The rear of a robot's shoulder motor sticks out of its barrel and must be enclosed against ignitable powder, with air inside at up to 0.03 MPa. The barrel's end face, the datum, is 188 mm across with a 158 mm bore, eight M5 threads on a 172 mm circle, and five outside flutes of 14 mm radius, 45° apart, centred 101 mm from the axis. Past that face the motor reaches 89 mm, and its sockets stand 73 mm from the axis between 57 and 71 mm; a gasket takes up 1 mm. Tooling may cost €8,000, for 400 pieces a year.

A deep, round cup with thin walls suits a sand casting in A356, whose pattern should stay within the tooling limit.

The inside keeps a radius of about 75 mm up to 73 mm, which clears the sockets by some 2 mm, then draws in round the narrower end of the motor. The inner roof is at 91 mm. With the gasket that leaves 3 mm beyond the motor. Behind the rim the walls are 4 to 5 mm, and the outside height is 96 mm.

The rim is 93 mm in radius and 30 mm high, and carries the barrel's flutes on. The eight screws stand between the flutes, on seats 25 mm up that are cut open to the outside. At a flute, 8 mm of sealing face remains.

Pressure lifts the cover with 0.03 × π × 79² = 590 N, only 74 N a screw.

The part in build123d (millimetres):

```python
"""Motor cover. Its sealing face lies on z = 0, a gasket's 1 mm off the barrel's end face, and z points away from the barrel."""

import math
from collections import namedtuple
from functools import cache
from build123d import *

LEAD_IN, NOTCH_L = 0.5, 16
PITCH = {3: 0.5, 4: 0.7, 5: 0.8, 6: 1, 8: 1.25, 10: 1.5, 12: 1.75, 16: 2}
CLEAR = {3: 3.4, 4: 4.5, 5: 5.5, 6: 6.6, 8: 9, 10: 11, 12: 13.5, 16: 18}
CAP_HEAD = {3: (5.5, 2.5), 4: (7, 3), 5: (8.5, 4), 6: (10, 5), 8: (13, 6), 10: (16, 8), 12: (18, 10), 16: (24, 14)}  # ISO 4762: head, key
BARREL_BORE = 158
BARREL_FLUTES, BARREL_FLUTE_CIRCLE, BARREL_FLUTE_R, BARREL_FLUTE_L = (0, 45, 90, 135, 180), 202, 14, 42
MOTOR_COVER_R, MOTOR_COVER_RIM, MOTOR_COVER_H, MOTOR_COVER_CIRCLE, MOTOR_COVER_SEAT = 93, 30, 96, 172, 25
WAYS = {"+X": ((1, 0, 0), (0, 1, 0)), "-X": ((-1, 0, 0), (0, -1, 0)), "+Y": ((0, 1, 0), (-1, 0, 0)),
        "-Y": ((0, -1, 0), (1, 0, 0)), "+Z": ((0, 0, 1), (1, 0, 0)), "-Z": ((0, 0, -1), (1, 0, 0))}
Cut = namedtuple("Cut", "kind face spots size depth above", defaults=(0,))


def facing(way, x=0, y=0, z=0):
    """The plane through a point that looks along an axis."""
    return Plane((x, y, z), x_dir=WAYS[way][1], z_dir=WAYS[way][0])


def polar(radius, angle, about=(0, 0)):
    return about[0] + radius * math.cos(math.radians(angle)), about[1] + radius * math.sin(math.radians(angle))


def ring(diameter, count, about=(0, 0)):
    """A bolt circle that straddles the x axis."""
    return [polar(diameter / 2, (k + 0.5) * 360 / count, about) for k in range(count)]


def corners(width, height):
    return [(a * width / 2, b * height / 2) for a, b in ((1, 1), (-1, 1), (-1, -1), (1, -1))]


def rounded(points):
    """A face within corners (x, y) or (x, y, radius)."""
    with BuildSketch() as sketch:
        with BuildLine():
            Polyline([p[:2] for p in points], close=True)
        make_face()
        for x, y, radius in (p for p in points if len(p) == 3):
            fillet(sketch.vertices().sort_by_distance((x, y, 0))[0], radius)
    return sketch.face()


def wrapped(circles, inset=0):
    """The face that a band round circles (x, y, radius), listed anticlockwise, encloses."""
    circles = [(x, y, r - inset) for x, y, r in circles]
    pairs = list(zip(circles, circles[1:] + circles[:1]))
    normals = [math.degrees(math.atan2(b[1] - a[1], b[0] - a[0]) - math.acos((a[2] - b[2]) / math.dist(a[:2], b[:2]))) for a, b in pairs]
    edges = []
    for k, (a, b) in enumerate(pairs):
        start, end = normals[k - 1], normals[k]
        edges.append(Edge.make_three_point_arc(polar(a[2], start, a), polar(a[2], start + (end - start) % 360 / 2, a), polar(a[2], end, a)))
        edges.append(Edge.make_line(polar(a[2], end, a), polar(b[2], end, b)))
    return Face(Wire(edges))


def oblong(width, height, radius, about=(0, 0)):
    """Corner circles of a rounded rectangle."""
    return [(about[0] + x, about[1] + y, radius) for x, y in corners(width - 2 * radius, height - 2 * radius)]


def turned(profile, plane=Plane.XY):
    """A body of revolution about the plane's normal, from corners (radius, height) or (radius, height, fillet)."""
    with BuildPart() as solid:
        revolve(plane.location * (Plane.XZ * rounded(profile)), Axis(plane.origin, plane.z_dir))
    return solid.part


def tap_drill(size, depth):
    """Diameter and depth of the core hole under a thread."""
    return round(size - PITCH[size], 1), depth + 2 * PITCH[size]


def machine(cuts):
    """Sinks the listed features into the part that is being built."""
    for cut in cuts:
        if cut.kind == "notch":
            for x, y, angle in cut.spots:
                slot = wrapped([(x, y, cut.size / 2), (*polar(NOTCH_L, angle, (x, y)), cut.size / 2)])
                add(Solid.extrude(cut.face * slot, cut.face.z_dir * cut.above), mode=Mode.SUBTRACT)
            continue
        with Locations(cut.face.offset(cut.above)), Locations(*cut.spots):
            if cut.kind == "window":
                add(Solid.extrude(wrapped(oblong(*(*cut.size, 10)[:3])), (0, 0, -cut.depth - cut.above)), mode=Mode.SUBTRACT)
                continue
            r, floor = cut.size / 2, -cut.depth - cut.above
            mouth = [(r + LEAD_IN, 0), (r, -LEAD_IN)] if cut.kind == "seat" else [(r, 0)]
            core, deep = tap_drill(cut.size, -floor) if cut.kind == "tap" else (0, 0)
            end = {"tap": [(core / 2, floor), (core / 2, -deep), (0, -deep)], "blind": [(0, floor - 0.6 * r)],
                   "ream": [(r - 0.1, floor), (r - 0.1, floor - 1), (0, floor - 1 - 0.36 * r)]}.get(cut.kind, [(0, floor)])
            add(turned([(0, 0), *mouth, (r, floor), *end]), mode=Mode.SUBTRACT)


def screw_holes(face, spots, size, through, sunk=0, above=0):
    """Clearance holes, with seats for the heads sunk under the face if asked for."""
    seats = [Cut("drill", face, spots, CAP_HEAD[size][0] + 1.5, sunk, above)] if sunk or above else []
    return [*(c._replace(kind="pocket") for c in seats), Cut("drill", face.offset(-sunk), spots, CLEAR[size], through - sunk)]


def casting(skin, room, cuts):
    """A cored casting, machined."""
    with BuildPart() as piece:
        add(skin)
        add(room, mode=Mode.SUBTRACT)
        machine(cuts)
    return piece.part


def barrel_flutes(face):
    """They run out along the barrel, and on through the rim of its cover."""
    profile = [(0, -BARREL_FLUTE_L), (6, -BARREL_FLUTE_L), (BARREL_FLUTE_R - 1, 14 - BARREL_FLUTE_L), (BARREL_FLUTE_R + 1, MOTOR_COVER_RIM + 1), (0, MOTOR_COVER_RIM + 1)]
    return [turned(profile, face.shift_origin(face.from_local_coords(polar(BARREL_FLUTE_CIRCLE / 2, angle)))) for angle in BARREL_FLUTES]


def motor_cover_skin():
    """A fluted rim carries the barrel on; behind it the cover draws in round the shoulder motor."""
    rim = [(MOTOR_COVER_R, 0), (MOTOR_COVER_R - 1, MOTOR_COVER_RIM, 3), (80.5, MOTOR_COVER_RIM)]
    return turned([(0, 0), *rim, (79.5, 76, 12), (50, MOTOR_COVER_H, 12), (0, MOTOR_COVER_H)]) - barrel_flutes(Plane.XY)


def motor_cover_room():
    return turned([(0, -4), (BARREL_BORE / 2, -4), (BARREL_BORE / 2 - 1, 18, 6), (76, MOTOR_COVER_RIM - 3, 6), (75, 73, 6), (48, MOTOR_COVER_H - 5, 8), (0, MOTOR_COVER_H - 5)])


def motor_cover_cuts():
    spots = ring(MOTOR_COVER_CIRCLE, 8)
    notches = [(x, y, math.degrees(math.atan2(y, x))) for x, y in spots]
    return [*screw_holes(facing("-Z"), spots, 5, MOTOR_COVER_SEAT), Cut("notch", facing("+Z", z=MOTOR_COVER_SEAT), notches, 10, 0, MOTOR_COVER_RIM + 1 - MOTOR_COVER_SEAT)]


@cache
def make_motor_cover():
    return casting(motor_cover_skin(), motor_cover_room(), motor_cover_cuts())


result = make_motor_cover()
```
